- Housing of a plug-in bus adapter at the right edge of a device's cover. Customers fit and remove it by hand.
- Datum: centre of the port, on the cover's face; x toward the edge, z forward.
- Port: 4.6 x 17.8 at the face, its long side along y, narrowing by its draft to 4.44 x 17.64 at a free rear edge at z -9. The cover's side falls away at x 4.5.
- Circuit board inside: 17.2 x 14.4 x 1, centred at x 5.5, front at z 1.8, with solder tails up to 1 mm in front.
- On its back: a socket at x 0, 2.6 x 7.6, reaching into the port, and a cable terminal whose nose, 17 wide, z -7.5 to -2, faces +x and ends at x 16.
- A welded lid closes the back at z -7.5 from x 4.8 outward.
- Low voltage, 40 °C; 20,000 a year.

Fitting by hand means snap hooks that also let go, so I choose unfilled PA6 V0, which bends further than a glass-filled grade, and mould hooks and shell in one.

Two hooks hang through the port and catch behind its rear edge. They are 1.3 mm thick and 9.9 mm long to the barb, and spring 0.63 mm at the port's rear edge: 1.5 x 1.3 x 0.63 / 9.9² = 1.3% strain. The catch faces slope at 45°, so a pull frees them, with an estimated 10 to 25 N that is still to be tested. Slides form the barbs.

The shell is 20 x 22 mm with 1.2 mm walls and stands only 4 mm proud of the cover. Beyond the cover's edge it steps back 7.5 mm, which gives the cable terminal its depth beside the cover. A notch 17.4 mm wide lets the terminal's nose out. Three ribs, 1 mm high, seat the board and leave room for its solder tails. The socket's three tails, at y 0 and ±2.54, lie in line with the rib at x 0. An unbroken rib would stand on them and hold the board up to 1 mm off its seat, so that the lid couldn't close. This rib therefore has a gap 8 mm long in its middle; the 2.2 mm left at each end still seat the board.

CAD program (OpenSCAD, mm):

```openscad
// Adapter shell.

$fn = 96;

DEPTH = 185.5;
DRAFT = 0.5;
PLAY = 0.2;
FACE_Z = 181.5;
HOOK_BARB = 0.7;
HOOK_NOSE = 2.3;
HOOK_PLAY = 0.15;
ADAPTER_HOOK = [1.3, 45];
PORT = [4.6, 17.8];
PORT_DEPTH = 9;
ADAPTER_X0 = -4.5;
ADAPTER_STEP_X = 4.8;
ADAPTER_X1 = 15.5;
ADAPTER_L = 22;
ADAPTER_BACK = -7.5;
ADAPTER_WALL = 1.2;
ADAPTER_ROOF = DEPTH - FACE_Z - ADAPTER_WALL;
ADAPTER_BOARD = [17.2, 14.4, 1];
ADAPTER_SEAT = ADAPTER_ROOF - 1;
ADAPTER_TAIL_GAP = 8;
ADAPTER_FILLET = 0.7;
BUS_L = 17;
BUS_NOSE_H = 5.5;
BUS_X = 10.2;
eps = 0.01;

function ways(middle, count, pitch) =
    [for (k = [0 : count - 1]) middle + (k - (count - 1) / 2) * pitch];

// A rectangle at each spot on level start, extruded to level end and narrowing by taper.
// It reaches back by eps behind start, to overlap what it joins or opens.
module pad(start, end, size, spots = [[0, 0]], taper = DRAFT) {
    height = abs(end - start);
    base = [for (s = size) s + 2 * eps * tan(taper)];
    top = [for (s = size) s - 2 * height * tan(taper)];
    for (spot = spots)
        translate([spot[0], spot[1], start])
            rotate([end < start ? 180 : 0, 0, 0])
                translate([0, 0, -eps])
                    linear_extrude(height + eps, scale = [top[0] / base[0], top[1] / base[1]])
                        square(base, center = true);
}

// A pad from x0 to x1.
module span(start, end, x0, x1, length) {
    pad(start, end, [x1 - x0, length], [[(x0 + x1) / 2, 0]]);
}

// Drafted side view of the block, with its front edges rounded.
module block_profile(width) {
    r = ADAPTER_FILLET;
    centre_z = DEPTH - FACE_Z - r;
    centre_x = width / 2 - (centre_z - ADAPTER_BACK) * tan(DRAFT) - r / cos(DRAFT);
    hull() {
        polygon([[-width / 2, ADAPTER_BACK], [width / 2, ADAPTER_BACK], [0, centre_z]]);
        for (side = [-1, 1])
            translate([side * centre_x, centre_z]) circle(r);
    }
}

module block() {
    width = ADAPTER_X1 - ADAPTER_X0;
    translate([(ADAPTER_X0 + ADAPTER_X1) / 2, 0, 0])
        intersection() {
            rotate([90, 0, 0])
                linear_extrude(ADAPTER_L + 2, center = true) block_profile(width);
            rotate([90, 0, 90])
                linear_extrude(width + 2, center = true) block_profile(ADAPTER_L);
        }
}

// Snap hooks that hang from root_z at both ends of an opening; their barbs spring out just behind its edge.
// A square catch face locks; a sloped one lets go when it is pulled.
module hooks(spots_x, width, opening, root_z, edge_z, thickness, angle) {
    back_y = opening / 2 - HOOK_PLAY;
    catch_z = edge_z - PLAY;
    crest_y = back_y + HOOK_BARB;
    crest_z = catch_z - HOOK_BARB / tan(angle);
    tip_z = catch_z - HOOK_NOSE;
    for (x = spots_x, side = [0, 1])
        translate([x, 0, 0])
            mirror([0, side, 0])
                rotate([90, 0, 90])
                    linear_extrude(width, center = true)
                        polygon([
                            [back_y, root_z], [back_y, root_z + eps],
                            [back_y - thickness, root_z + eps], [back_y - thickness - 0.1, root_z],
                            [back_y - thickness + 0.1, tip_z], [back_y, tip_z],
                            [crest_y, crest_z - 0.4], [crest_y, crest_z], [back_y, catch_z]
                        ]);
}

// From the back: the inside, the step that wraps the cover's edge, the terminal's notch
module adapter_rooms() {
    span(ADAPTER_BACK, ADAPTER_ROOF,
         ADAPTER_X0 + ADAPTER_WALL, ADAPTER_X1 - ADAPTER_WALL, ADAPTER_L - 2 * ADAPTER_WALL);
    span(ADAPTER_BACK, 0, 2 * ADAPTER_X0, ADAPTER_STEP_X, 2 * ADAPTER_L);
    span(ADAPTER_BACK, ADAPTER_BACK + BUS_NOSE_H + PLAY, BUS_X, ADAPTER_X1 + 1, BUS_L + 2 * PLAY);
}

module shell() {
    difference() {
        block();
        adapter_rooms();
        pad(DEPTH - FACE_Z, DEPTH - FACE_Z - 0.2, [0.8, 2 * ADAPTER_L],
            [[ADAPTER_STEP_X - 0.5, 0]], taper = 30);
    }
    // Ribs that seat the board, the one at x 0 with a gap for the socket's solder tails; hooks and their roots
    rib_l = ADAPTER_BOARD[1] - 2;
    pad(ADAPTER_ROOF, ADAPTER_SEAT, [0.7, rib_l],
        [for (x = ways(BUS_X, 2, 5)) [x, 0]]);
    pad(ADAPTER_ROOF, ADAPTER_SEAT, [0.7, (rib_l - ADAPTER_TAIL_GAP) / 2],
        [for (y = ways(0, 2, (rib_l + ADAPTER_TAIL_GAP) / 2)) [0, y]]);
    pad(ADAPTER_ROOF, 0, [PORT[0], 3],
        [for (y = ways(0, 2, ADAPTER_BOARD[1] + 3.3)) [0, y]]);
    hooks([0], PORT[0] - 2 * PLAY, PORT[1], 0, -PORT_DEPTH, ADAPTER_HOOK[0], ADAPTER_HOOK[1]);
}

shell();
```
